A plug-in server card hangs from this plate, which grounds it to the chassis and frames two optical ports. With x back from the board's front edge, y up from the contact tips and z out of the component face, it stands at x=−1.9 from z=−2.43 to 15.99, sits on a chassis ledge at y=104.86 (11.43 deep, z=−5.6 to 13.45) under a screw needing a 4.42 mm slot at x=−6.98, z=−2.43, and ends 10.2 mm wide at y=−15.14; the 1.57 mm board has 3.2 mm holes at x=7.5, y=9.2 and 63.1, with 2.67 mm free beneath. The ports need openings 15.25 (y) × 10.4 mm (z) at y=27 and 45, z=5.68, under which a 6 mm wide latch dips to z=0; light tips of 1.5 mm arrive at y=16.3 and 56.7, z=6, 8.8 and 11.6, a port may be pulled outward with 90 N, and 100,000 are made yearly.

At 100,000 a year a progressive die pays, so the plate, top tab, flange and two ears are one piece of 0.86 mm DC01 steel, nickel-plated for a lasting ground contact.

The ears are 8 mm wide and fold under the board at its two holes. The screw nearer the pulled port takes 90 × 36.1 / 53.9 = 60 N. The sheet alone would hold 1.7 turns of M3, so a collar is drawn 1 mm down and tapped, which gives 3.7 turns. It ends 1.86 mm under the board, inside the 2.67 mm. Slots 1.2 mm wide beside each ear keep its bend from tearing the face.

The port windows weaken the face, so a flange 94.4 mm long runs along one edge. Below each window a recess 6.8 mm wide reaches z=−0.25, which leaves the latch 0.4 mm a side and 0.25 mm below. The lamp holes are 2 mm, 0.25 mm clear round each tip.

CAD program (FreeCAD, mm):

```python
"""Bracket."""

import FreeCAD as App
import Part
from FreeCAD import Vector
from math import radians, tan

BOARD_T = 1.57
SCREW_X = 7.5
SCREW_Y = (9.2, 63.1)
PORT_Y, MOUTH_X = (45, 27), -3.8
LAMP_Y = (56.7, 16.3)
BRACKET_T, BRACKET_R, BRACKET_W, BRACKET_H = 0.86, 0.8, 18.42, 120
FACE_X, TOP_Y = -1.9, 104.86
TIP_Y = TOP_Y - BRACKET_H
LOW_Z = -BOARD_T - BRACKET_T
HIGH_Z, MID_Z = LOW_Z + BRACKET_W, LOW_Z + BRACKET_W / 2
TONGUE_W, SHOULDER_Y, NECK_Y = 10.2, -4.2, 98.3
TAB_L, TAB_W, TAB_STEP = 11.43, 19.05, 2.54
TAB_Z = (HIGH_Z - TAB_STEP - TAB_W, HIGH_Z - TAB_STEP)
SLOT_W, SLOT_X, SLOT_Z = 4.42, FACE_X - 5.08, LOW_Z  # for the chassis screw, 6-32 or M3
NOTCH_W, NOTCH_X, NOTCH_Z = 4, -11, 3.6
FLANGE_Y, FLANGE_X = (2.8, 97.2), 2.1
HANG_D, HANG_Y = 5, -2.3
EAR_W, EAR_X, RELIEF_W, RELIEF_Z = 8, 11.5, 1.2, -0.3
THREAD = 3
BOSS_H = 1
WINDOW = (15.25, 10.4)  # SFP bezel opening
LATCH_GAP = (6.8, -0.25)  # width and floor of the room for the latch tongue
LAMP_Z, LAMP_D = (6, 8.8, 11.6), 2
RISE, RISE_X = 1, 46.6
CAGE_H = 8.95
FLOOR_Z = 0.42
CAGE_Z = FLOOR_Z + CAGE_H / 2
WINDOW_Z = CAGE_Z + (RISE_X + MOUTH_X - FACE_X) * tan(radians(RISE))

X, Y, Z = Vector(1, 0, 0), Vector(0, 1, 0), Vector(0, 0, 1)


def rounded(shape, axis, radius, side=Vector(0, 0, 0)):
    """Fillet the straight edges along an axis: those farthest to one side, or all if no side is given."""
    edges = [
        e for e in shape.Edges
        if isinstance(e.Curve, Part.Line) and abs(e.tangentAt(e.FirstParameter).dot(axis)) > 0.9999
    ]
    far = max(e.CenterOfMass.dot(side) for e in edges)
    return shape.makeFillet(radius, [e for e in edges if e.CenterOfMass.dot(side) > far - 1e-4])


def obround(a, b, width, depth):
    """Solid slot between two end centres, extruded by the vector depth."""
    along = (b - a).normalize() * (width / 2)
    side = along.cross(depth).normalize() * (width / 2)
    wire = Part.Wire([
        Part.LineSegment(a + side, b + side).toShape(),
        Part.Arc(b + side, b + along, b - side).toShape(),
        Part.LineSegment(b - side, a - side).toShape(),
        Part.Arc(a - side, a - along, a + side).toShape(),
    ])
    return Part.Face(wire).extrude(depth)


def strip(corner, end, t, r):
    """Section of a strip with one square bend, from its outer corner, the far ends of its two legs and its inside radius."""
    (x, y), (end_x, end_y) = corner, end
    sx = 1 if end_x > x else -1
    sy = 1 if end_y > y else -1
    bend = r + t
    centre = Vector(x + sx * bend, y + sy * bend, 0)
    outward = Vector(-sx, -sy, 0).normalize()
    outer = (Vector(x, y + sy * bend, 0), Vector(x + sx * bend, y, 0))
    inner = (Vector(x + sx * bend, y + sy * t, 0), Vector(x + sx * t, y + sy * bend, 0))
    wire = Part.Wire([
        Part.Arc(outer[0], centre + outward * bend, outer[1]).toShape(),
        Part.makePolygon([outer[1], Vector(end_x, y, 0), Vector(end_x, y + sy * t, 0), inner[0]]),
        Part.Arc(inner[0], centre + outward * r, inner[1]).toShape(),
        Part.makePolygon([inner[1], Vector(x + sx * t, end_y, 0), Vector(x, end_y, 0), outer[0]]),
    ])
    return Part.Face(wire)


def bracket_face(t):
    """The flat face between the bends, in y and z."""
    bend, taper = BRACKET_R + BRACKET_T, (BRACKET_W - TONGUE_W) / 2
    crease, top = HIGH_Z - bend, TOP_Y - BRACKET_R
    outline = [
        (TIP_Y, LOW_Z + taper), (SHOULDER_Y - taper, LOW_Z + taper), (SHOULDER_Y, LOW_Z), (NECK_Y, LOW_Z),
        (NECK_Y + LOW_Z - TAB_Z[0], TAB_Z[0]), (top, TAB_Z[0]), (top, TAB_Z[1]),
        (FLANGE_Y[1] + crease - TAB_Z[1], TAB_Z[1]), (FLANGE_Y[1], crease), (FLANGE_Y[0] - RELIEF_W, crease),
        (FLANGE_Y[0] - RELIEF_W - bend, HIGH_Z), (SHOULDER_Y, HIGH_Z), (SHOULDER_Y - taper, HIGH_Z - taper),
        (TIP_Y, HIGH_Z - taper),
    ]
    points = [Vector(FACE_X, y, z) for y, z in outline]
    face = Part.Face(Part.makePolygon(points + points[:1])).extrude(X * t)
    face = rounded(face, X, 1.5, -Y)

    holes = [(FLANGE_Y[0] - RELIEF_W / 2, crease, RELIEF_W)]
    holes += [(y, z, LAMP_D) for y in LAMP_Y for z in LAMP_Z]
    holes += [(HANG_Y, MID_Z, HANG_D)]
    cuts = [Part.makeCylinder(d / 2, t, Vector(FACE_X, y, z), X) for y, z, d in holes]
    # the ears' roots and their reliefs
    for y in SCREW_Y:
        cuts.append(Part.makeBox(t, EAR_W, 2 * bend, Vector(FACE_X, y - EAR_W / 2, LOW_Z - bend)))
        for s in (-1, 1):
            side_y = y + s * (EAR_W + RELIEF_W) / 2
            cuts.append(obround(
                Vector(FACE_X, side_y, LOW_Z - RELIEF_W), Vector(FACE_X, side_y, RELIEF_Z - RELIEF_W / 2),
                RELIEF_W, X * t,
            ))
    for y in PORT_Y:
        window = Part.makeBox(t, *WINDOW, Vector(FACE_X, y - WINDOW[0] / 2, WINDOW_Z - WINDOW[1] / 2))
        latch = Part.makeBox(
            t, LATCH_GAP[0], WINDOW_Z - LATCH_GAP[1], Vector(FACE_X, y - LATCH_GAP[0] / 2, LATCH_GAP[1])
        )
        cuts += [rounded(window, X, 0.45), rounded(latch, X, 0.45)]
    for tool in cuts:
        face = face.cut(tool)
    return face


t, r = BRACKET_T, BRACKET_R
bracket = bracket_face(t)

# stiffening flange
section = strip((FACE_X, HIGH_Z), (FLANGE_X, HIGH_Z - 2), t, r).rotated(Vector(0, 0, 0), X, 90)
flange = section.translated(Y * FLANGE_Y[0]).extrude(Y * (FLANGE_Y[1] - FLANGE_Y[0]))
bracket = bracket.fuse(rounded(flange, Z, 1, X))

# ears under the board
section = strip((FACE_X, LOW_Z), (EAR_X, RELIEF_Z), t, r).rotated(Vector(0, 0, 0), X, 90)
for y in SCREW_Y:
    ear = section.translated(Y * (y - EAR_W / 2)).extrude(Y * EAR_W)
    bracket = bracket.fuse(rounded(ear, Z, 2, X))

# drawn collars, tapped M3, within the 2.67 that PCIe allows under the board
for y in SCREW_Y:
    foot = Vector(SCREW_X, y, LOW_Z - BOSS_H)
    bracket = bracket.fuse(Part.makeCylinder((THREAD + t) / 2, BOSS_H, foot))
    bracket = bracket.cut(Part.makeCylinder(THREAD / 2, BOSS_H + t, foot))

# top tab
section = strip((FACE_X + t, TOP_Y + t), (FACE_X - TAB_L, TOP_Y - 2), t, r)
tab = section.translated(Z * TAB_Z[0]).extrude(Z * TAB_W)
slot = obround(Vector(SLOT_X, TOP_Y, TAB_Z[0] - SLOT_W), Vector(SLOT_X, TOP_Y, SLOT_Z), SLOT_W, Y * t)
notch = obround(
    Vector(FACE_X - TAB_L - NOTCH_W, TOP_Y, NOTCH_Z), Vector(NOTCH_X, TOP_Y, NOTCH_Z), NOTCH_W, Y * t
)
tab = rounded(tab.cut(slot).cut(notch), Y, 1.2, -X)

result = bracket.fuse(tab).removeSplitter()
Part.show(result)
```
